A cargo carton hangs by two straps under an aircraft's rack. Each strap ends in a steel eye that stands up through the rack; this part holds both eyes and frees them together.
- x and y lie in the rack's top face, on which the part slides.
- Eyes at x 0, y ±165: 3 mm thick along y, window 9 wide and 4 high, in rack slots 5 mm long in y.
- Travel: 16 mm toward +y frees them.
- Guides: two 4 mm shoulder pins at x 22, y -120 and 125, with room for 3 mm of thickness. They also stop the travel at both ends.
- Actuator: its rod joins at x 0, y 70 by an M3 screw from above; 80 N at most.
- Load: 33 N an eye at rest, 130 N in a hard landing.
- Outdoors; 50 a year.

Both eyes must let go at once, so one flat piece carries two fingers. It is laser-cut from 3 mm 7075-T6, which fits under the guides and through the 4 mm windows.

A spine 14 mm wide runs beside the eyes at x 22. From it each finger, 8 mm wide, points along the travel. Shut, its tip stands 8.5 mm past the eye. After 16 mm it is 4.5 mm clear. The finger rests on the rack on both sides of the slot, so it spans only 5 mm, and 130 N bends it to about 14 MPa.

The guide slots are 4.4 mm wide and 20.4 mm long: the 16 mm of travel and 0.2 mm to spare at each end, so the pins are the stops. An arm at y 70 has the M3 thread on the line of the eyes. Finger tips are rounded by 3 mm to find the windows.

CAD program (build123d, mm):

```python
"""Latch bar. Each finger passes through a strap's eye and lies on the rack at both sides of it"""

import math
from build123d import *

STRAP_Y = (-165, 165)
BAR_X, BAR_THICK, BAR_STROKE, BAR_GUIDES, BAR_DRIVE = 22, 3, 16, (-120, 125), 70
SUB = Mode.SUBTRACT


def outline(*corners):
    """A face through corners (x, y), or (x, y, radius) where one is rounded."""
    points, path = [Vector(c[0], c[1]) for c in corners], []
    for k, corner in enumerate(corners):
        p = points[k]
        a, b = (points[k - 1] - p).normalized(), (points[(k + 1) % len(points)] - p).normalized()
        if len(corner) > 2 and corner[2]:
            half = math.acos(a.dot(b)) / 2
            run = corner[2] / math.tan(half)
            path.append((p + a * run, p + (a + b).normalized() * corner[2] * (1 / math.sin(half) - 1), p + b * run))
        else:
            path.append((p,))
    edges = []
    for here, after in zip(path, path[1:] + path[:1]):
        edges += [Edge.make_three_point_arc(*here)] if len(here) > 1 else []
        edges += [Edge.make_line(here[-1], after[0])] if (here[-1] - after[0]).length > 1e-5 else []
    return Face(Wire(edges))


def rect(w, h, r=0, x=0, y=0):
    return outline(*[(x + i * w / 2, y + j * h / 2, r) for i, j in ((-1, -1), (1, -1), (1, 1), (-1, 1))])


def disc(d, x=0, y=0):
    return Face(Wire.make_circle(d / 2, Plane((x, y, 0))))


def prism(face, low, high, plane=Plane.XY):
    return Solid.extrude(plane.offset(low) * face, plane.z_dir * (high - low))


def pad(face, low, high, plane=Plane.XY, mode=Mode.ADD):
    extrude(plane.offset(low) * face, amount=high - low, dir=plane.z_dir, mode=mode)


def holes(places, d, low, high, plane=Plane.XY, mode=SUB):
    add([prism(disc(d, x, y), low, high, plane) for x, y in places], mode=mode)


with BuildPart() as part:
    pad(rect(14, STRAP_Y[1] - STRAP_Y[0] + 12, 0, BAR_X, 14), 0, BAR_THICK)
    for y in STRAP_Y:
        pad(outline((BAR_X, y + 8), (4, y + 8, 2), (4, y - 10, 3), (-4, y - 10, 3), (-4, y + 20, 3), (BAR_X, y + 20)), 0, BAR_THICK)
    pad(outline((BAR_X, BAR_DRIVE - 6), (-6, BAR_DRIVE - 6, 5), (-6, BAR_DRIVE + 6, 5), (BAR_X, BAR_DRIVE + 6)), 0, BAR_THICK)
    add([prism(rect(4.4, BAR_STROKE + 4.4, 2.2, BAR_X, y - BAR_STROKE / 2), 0, BAR_THICK) for y in BAR_GUIDES], mode=SUB)
    holes([(0, BAR_DRIVE)], 3, 0, BAR_THICK)  # M3

result = part.part
```
